Three of these hang in a row beside the wearer's left hip, joined by ball joints, and carry a load frame's weight to the leg: 1,000 N at worst. That makes 300 a year.

Datum is the ball above. Its stud has a 10 mm collar that seats 7.7 mm below the ball's centre, then an M8 × 1 thread. The next ball is 27 mm below the first. It bears in a pressed-in cup, 14.5 mm in diameter and 7.5 mm tall, held by an M16 × 1 ring from below. The stud has its hexagon socket in the threaded end.

The underside of the piece above lies 5 mm below its ball. Each joint moves 7.5° forward, 10° outward and 7.5° in turning. It must stop 1.5° behind straight, on a 6 mm bronze button, 1.5 mm high with a 3 mm stem, placed 16.8 mm behind the ball and 1.5 mm toward the wearer. Inward it needs 4°, with a hard stop by about 8°.

The segment is a block 20 mm thick and 40 mm deep, milled from 7075-T6. The M16 thread leaves 2 mm of wall on each side, so it can't be much thinner.

The M8 thread is 11.8 mm long and opens into the cup's seat. A key can therefore reach the stud's socket from below, before the cup goes in, and draw the segment up.

The top leaves a gap of 2.7 mm under the piece above. At the rear a small boss, tilted 1.5°, carries the bronze button, so the button lies flat when the joint reaches its stop.

A lip hangs 3.7 mm down on the inner side and meets a slope on the next segment's top to stop the inward lean. This makes the piece left-handed. A shallower slope outside, and a front corner lowered by 1 mm, let a stack that is bent forward still spread. A pocket ahead of the socket and two 6.5 mm holes behind it save weight.

The part in build123d (millimetres):

```python
"""Left hip segment."""

from functools import cache
from build123d import *

TAP_DRILL = {4: 3.3, 5: 4.2, 8: 7, 16: 15}  # M8 and M16 have the fine pitch of 1
STUD_M = 8
CUP_D = 14.5
CUP_H = 7.5
RING_M = 16
RING_TAPPED = 7
RING_BORED = 8.5
SEGMENT_PITCH, SEGMENT_X, SEGMENT_Y, SEGMENT_EDGE, SEGMENT_GAP, SOCKET_SKIRT = 27, 20, 40, 3, 2.7, 5
SEGMENT_FACET = (4, 8)  # on both outer corners
SLOPE_RUN = 5
SLOPE_DROP = {-1: 3, 1: 1.6}
LIP_RUN = 3
LIP_DROP = 3.7
LIP_CROWN = (4, 2.6)
HEEL_AT = (-1.5, -16.8)
HEEL_D = 6
HEEL_H = 1.5
HEEL_STEM = (3, 4)
STACK_HOLES, STACK_HOLE_D, STACK_POCKET_AT, STACK_POCKET = [(-4.5, -11), (4.5, -11)], 6.5, 13.8, (14, 8.5, 4.2)  # lightening holes and pocket
CORNER_FROM, CORNER_DROP = (-1, 12.5), 1  # the top's outer front corner is relieved, so that a stack that is bent forward still spreads
HIP_NECK = SOCKET_SKIRT + SEGMENT_GAP
STACK_BACK = 1.5


def outline(corners, plane=Plane.XY):
    """A face through corners (a, b) or (a, b, radius)."""
    face = Face(Wire.make_polygon([c[:2] for c in corners]))
    for c in corners:
        if len(c) > 2 and c[2]:
            face = face.fillet_2d(c[2], [face.vertices().sort_by_distance((*c[:2], 0))[0]])
    return plane * (face if face.normal_at().Z > 0 else -face)


def both_sides(half):
    return [*half, *[(-c[0], *c[1:]) for c in half[::-1]]]


def above_and_below(half):
    return [*half, *[(c[0], -c[1], *c[2:]) for c in half[::-1]]]


def drilled(place, d, depth, thread=None):
    """The room of a blind hole that goes in along -z: drill, its point, and the thread (size, depth) at the major diameter."""
    mouth = [(thread[0] / 2, 0), (thread[0] / 2, -thread[1]), (d / 2, -thread[1])] if thread else [(d / 2, 0)]
    return place * Solid.revolve(outline([(0, 0), *mouth, (d / 2, -depth), (0, -depth - 0.3 * d)], Plane.XZ), 360, Axis.Z)


def rod(start, way, d, length):
    return Solid.make_cylinder(d / 2, length, Plane(start, z_dir=way))


Y = Vector(0, 1, 0)
Z = Vector(0, 0, 1)
SIDES = (1, -1)


def socket_room(place):
    """The cup's seat round a ball on place's origin, and the thread for its ring below."""
    mouth = -SOCKET_SKIRT
    return [place * rod((0, 0, top), -Z, d, top - mouth + LIP_DROP + 1) for d, top in ((CUP_D, CUP_H), (TAP_DRILL[RING_M], mouth + RING_BORED), (RING_M, mouth + RING_TAPPED))]


def stack_section(top, bottom):
    """A segment's eight-sided section between two heights."""
    x, y = SEGMENT_X / 2, SEGMENT_Y / 2
    return Solid.extrude(outline(above_and_below([(x, y - SEGMENT_FACET[1]), (x - SEGMENT_FACET[0], y), (SEGMENT_EDGE - x, y), (-x, y - SEGMENT_EDGE)]), Plane.XY.offset(top)), (bottom - top) * Z)


HEEL_SEAT = Rot(STACK_BACK, 0, 0) * Pos(*HEEL_AT, -SOCKET_SKIRT - HEEL_H)  # the heel lies flat under the piece above when the ball is at its rear stop


def heel_boss():
    return HEEL_SEAT * rod((0, 0, 0), -Z, HEEL_D, HEEL_H)


def stack_top_room(thread, holes, pocket):
    """What the segment loses at the top: both slopes, the corner, the stud's thread, the heel's hole, and the lightening holes and pocket."""
    x, top = SEGMENT_X / 2, -HIP_NECK
    slopes = [Solid.extrude(outline([(side * (x - SLOPE_RUN), top), (side * x, top), (side * x, top - SLOPE_DROP[side])], Plane.XZ.offset(SEGMENT_Y)), 2 * SEGMENT_Y * Y) for side in SIDES]
    corner = Solid.make_box(SEGMENT_X, SEGMENT_X, CORNER_DROP, Plane((*CORNER_FROM, top - CORNER_DROP)))
    mouth = outline(above_and_below(both_sides([(STACK_POCKET[0] / 2, STACK_POCKET[1] / 2, STACK_POCKET[2])])), Plane((0, STACK_POCKET_AT, top)))
    return [*slopes, corner, rod((0, 0, top), -Z, STUD_M, thread), HEEL_SEAT * rod((0, 0, 0), -Z, HEEL_STEM[0], HEEL_STEM[1] + 1), Solid.extrude(mouth, -pocket * Z),
            *[drilled(Pos(*at, top), STACK_HOLE_D, holes) for at in STACK_HOLES]]


SEGMENT_THREAD = SEGMENT_PITCH - CUP_H - HIP_NECK
SEGMENT_HOLES = 20


@cache
def make_right_hip_segment():
    x, y, top, bottom = SEGMENT_X / 2, SEGMENT_Y / 2, -HIP_NECK, -SEGMENT_PITCH - SOCKET_SKIRT
    lip = bottom - LIP_DROP
    with BuildPart() as segment:
        add(stack_section(top, lip))
        extrude(outline([(x, top), (-x, top), (-x, lip), (LIP_RUN - x, bottom, 3.2), (x, bottom)], Plane.XZ), SEGMENT_Y, both=True, mode=Mode.INTERSECT)
        extrude(outline([(LIP_CROWN[0], lip), (y, lip), (y, lip + LIP_CROWN[1])], Plane.YZ), SEGMENT_X, both=True, mode=Mode.SUBTRACT)
        add(heel_boss())
        add([*socket_room(Pos(0, 0, -SEGMENT_PITCH)), *stack_top_room(SEGMENT_THREAD + 1, SEGMENT_HOLES, top - lip)], mode=Mode.SUBTRACT)
    return segment.part


piece = make_right_hip_segment()

with BuildPart() as left:
    add(piece.mirror(Plane.YZ))

result = left.part
```
